The plastic screen housing of a delivery robot is screwed to the sloping top of a hollow mast made of aluminium sheet. This part, inside the mast's top, receives the screws. Needed: 300 a year.

Datum: centre of the screw pattern, in the plane of the housing's back; x across, y up the slope, mm.
- Four M4 screws come from inside the housing at (±66, ±17). Once the mast is closed, nobody can reach behind this part.
- The mast's side walls have their inner faces at x ±75.1.
- Cables pass from housing to mast through an opening 38 wide and 46 high, with corners of radius 6, centred at (−39, −12). Keep it clear.
- The mast's rear wall limits the part at y 32, a camera at y −42.
- A push of 150 N at the housing's top edge, y 110, is the worst load.

Since nobody can hold a nut behind it, the seat has to carry the threads itself, and it has to weld to an aluminium mast. I take 5052 plate, 6.35 thick, which gives M4 nine turns. It is laser-cut, then drilled and tapped after welding, so that heat cannot shift the pattern.

It is 150.2 wide, to meet both side walls for its welds, and 58 high, 12 beyond the screws' centres at each end.

A way for the cables, 116 wide, is cut from the lower edge up to y 13, 2 above the housing's opening. What remains is a band 16 high across the top and two legs 17 wide that hold the screws.

Pushed at its top from the front, the housing tips over the seat's upper edge at y 29. The lower screws, 46 away, then pull with at most 150 × 81 / (2 × 46) = 132 N each. Pushed from behind, it tips over the lower edge at y −29, and the upper screws, also 46 away, pull with at most 150 × 139 / (2 × 46) = 227 N each. Both are little for such a thread.

The model, in CadQuery:

```python
"""Head seat.

The origin lies 25 up the slope from the brief's datum, on the seat's underside; the housing rests on the face at z 6.35.
"""

import cadquery as cq

sheet_t = 1.9
mast_w = 154
seat_t = 6.35
head_screws = [(x, y) for x in (66, -66) for y in (-42, -8)]

low, high = head_screws[0][1] - 12, head_screws[1][1] + 12

# cable way
cable_way = (
    cq.Workplane("XY", origin=(0, low, 0))
    .rect(2 * head_screws[0][0] - 16, 2 * (high - low - 16))
    .extrude(seat_t)
    .edges("|Z")
    .fillet(6)
)

seat = (
    cq.Workplane("XY", origin=(0, low, 0))
    .box(mast_w - 2 * sheet_t, high - low, seat_t, centered=(True, False, False))
    .cut(cable_way)
    .faces(">Z")
    .workplane(origin=(0, 0, 0))
    .pushPoints(head_screws)
    .hole(4)  # M4
)

result = seat
```
